Upper half of an exoskeleton's adjustable left thigh. Depths are below the hip axis.
- Hip drive, at 68: four M8, 24 fore and aft, 15 to each side; two 8 mm dowels, 24 fore and aft; cable way 13 × 15, centred 25 outward.
- The lower thigh, 71.9 deep × 63.9 wide, slides inside; its top moves between 116 and 196. Play must be adjustable. Its scale is read on the outer side at 306.
- A bearing block inside: two M6 from behind, 23 to each side, at 105. Its 56 mm hand wheel, 23 behind the axis, lies from 84 to 95 and must be reached from behind.
- Front plate, 36 ahead: M4 pairs 72 apart at 84, 132, 156, 180, 192, 204, 268, 280, 296 and 306.
- Paddle arm, behind: M4 pairs 72 apart at 148 and 232.
- Travel stop: M6, inner side, at 212.
- Loads: 284 N m sideways, 270 N m fore and aft.
- 30 a year.

A closed tube with a bore this true would be hard to cut, so the column is a channel, milled from the front out of one block of 7075 and closed by the front plate. The channel is 72 × 64 mm, 0.05 mm clear of the slide on each side, and hard anodised for wear. Its corners have a radius of 8.5, for a cutter stiff enough to reach 72 mm deep.

The column ends at 312, so 116 mm of the slide is still held at full length. There 284 N m presses with about 3.7 kN on the side walls. These are 8 mm thick, which also gives room for the M4 threads in their front and rear edges.

The rear wall is 6 mm, with a window for the hand wheel. The top is a 7 mm flange for the drive's screws. Four M8 threads in the outer wall take brass-tipped screws that set the play. The highest, at 185, has nothing to press on at full length, where the slide's top is at 196 and the other three hold it. Set it with the slide's top at 180 or higher, or it will stand in the slide's way. A notch of radius 6 in the lower edge reads the scale.

The model, in CadQuery:

```python
"""Left thigh column."""

import math
import cadquery as cq

DRUM_MID = -4
NECK_X = 68
NECK_PATTERN = (24, 15)  # screws across and along the drum, each way
NECK_DOWEL, NECK_DOWEL_IN = (8, 18), 12  # two hardened dowels carry the twist of the neck; their length in the housing
NECK_SLOT = (13, 15, 21)  # cable way: width, length, place along the drum
COLUMN_X, COLUMN_HALF, COLUMN_END = (-42, 36), 40, -312
SLIDE_X = 36
SLIDE_HALF = 32
FLANGE = 7
BULKHEAD = (-111, -99)
THRUST_BEARING = (10, 24, 4)  # under the hand wheel
WHEEL_T = 10.5
INDEX_R = 6
STOP_SCREW_Z = -212
GLIDES = [(22, -288), (-22, -288), (22, -245), (-20, -185)]
PADDLE_Z = -190
JOURNAL = BULKHEAD[1] - BULKHEAD[0] + THRUST_BEARING[2] + 0.1

PITCH = {4: 0.7}
CLEARANCE = {6: 6.6, 8: 9}
DOWEL_ROOM = 0.03  # two round holes that slip over a pair of dowels are reamed wider by this

FRONT_PLATE_SCREWS = [(y, z) for y in (-36, 36) for z in (-84, -132, -156, -180, -192, -204, -268, -280, -296, -306)]  # closest where the lower thigh bears on the plate
PADDLE_ARM_SCREWS = [(PADDLE_Z + z, y) for y in (-36, 36) for z in (-42, 42)]


def block(x, y, z):
    """A box between two limits along each axis."""
    return cq.Workplane(origin=(x[0], y[0], z[0])).box(x[1] - x[0], y[1] - y[0], z[1] - z[0], centered=False)


def holes(spots, profile):
    """Solids of revolution from corners (radius, z), sunk at the points of a workplane."""
    tool = cq.Workplane("XZ").polyline([(0, 0), *profile]).close().revolve(360, (0, 0, 0), (0, 1, 0)).val()
    return spots.eachpoint(lambda at: tool.moved(at), True)


def blind(d, depth, core, further):
    """A tapped or reamed hole, with what its drill leaves beyond it."""
    return [(d / 2, -depth), (core / 2, -depth), (core / 2, -depth - further), (0, -depth - further - core / 2 * math.tan(math.radians(20)))]


def tapped(spots, d, depth):
    return holes(spots, [(d / 2, 0), *blind(d, depth, d - PITCH[d], 2 * PITCH[d])])


def reamed(spots, d, depth):
    """Holes for dowels."""
    return holes(spots, [(d / 2 + 0.3, 0), (d / 2, -0.3), *blind(d, depth, round(d - 0.2, 1), 0.8)])


def make_left_thigh_column():
    """A channel that opens forward; the lower thigh slides in it on the length screw."""
    top, (rear, front) = -NECK_X, COLUMN_X
    wall = COLUMN_HALF - SLIDE_HALF

    part = block((rear, front), (-COLUMN_HALF, COLUMN_HALF), (COLUMN_END, top)).faces("<X").edges().chamfer(2)
    part = part.cut(
        block((-SLIDE_X, front), (-SLIDE_HALF, SLIDE_HALF), (COLUMN_END - 20, top - FLANGE)).edges("|X").fillet(8.5)
    )

    # the thumb wheel's window
    wheel = BULKHEAD[0] + JOURNAL
    part = part.cut(
        block((rear, -SLIDE_X), (-27, 27), (wheel - 1.5, wheel + WHEEL_T + 1.5)).edges("|X").fillet(3.5)
    )
    part = part.cut(cq.Workplane("XZ", origin=(0, COLUMN_HALF, COLUMN_END)).circle(INDEX_R).extrude(wall))

    # cable way, screw holes and dowel holes of the neck
    width, length, place = NECK_SLOT
    middle = place - DRUM_MID
    part = part.cut(
        block((-width / 2, width / 2), (middle - length / 2, middle + length / 2), (top - FLANGE - 3, top))
        .edges("|Z").fillet(4.5)
    )
    part = part.cut(
        cq.Workplane("XY", origin=(0, 0, top - FLANGE))
        .rarray(2 * NECK_PATTERN[0], 2 * NECK_PATTERN[1], 2, 2)
        .circle(CLEARANCE[8] / 2)
        .extrude(FLANGE)
    )
    dowels = cq.Workplane("XY", origin=(0, 0, top)).pushPoints([(-NECK_PATTERN[0], 0), (NECK_PATTERN[0], 0)])
    part = part.cut(reamed(dowels, NECK_DOWEL[0] + DOWEL_ROOM, NECK_DOWEL[1] - NECK_DOWEL_IN + 0.5))

    # countersunk screws of the bulkhead
    rear_face = cq.Workplane("ZY", origin=(rear, 0, 0))
    part = (
        part.copyWorkplane(rear_face)
        .pushPoints([(sum(BULKHEAD) / 2, y) for y in (-23, 23)])
        .cskHole(CLEARANCE[6], 2 * 1.12 * 6, 90, depth=6)
    )

    # threads for the front plate and the paddle arm
    front_face = cq.Workplane("YZ", origin=(front, 0, 0))
    part = part.cut(tapped(front_face.pushPoints(FRONT_PLATE_SCREWS), 4, 12 - 4.5 + 1.5 * PITCH[4]))
    part = part.cut(tapped(rear_face.pushPoints(PADDLE_ARM_SCREWS), 4, 16 - 8 + 1.5 * PITCH[4]))

    # stop screw and glides
    part = part.cut(cq.Workplane("XZ", origin=(0, -SLIDE_HALF, STOP_SCREW_Z)).circle(6 / 2).extrude(wall))
    part = part.cut(cq.Workplane("XZ", origin=(0, COLUMN_HALF, 0)).pushPoints(GLIDES).circle(8 / 2).extrude(wall))
    return part


result = make_left_thigh_column()
```
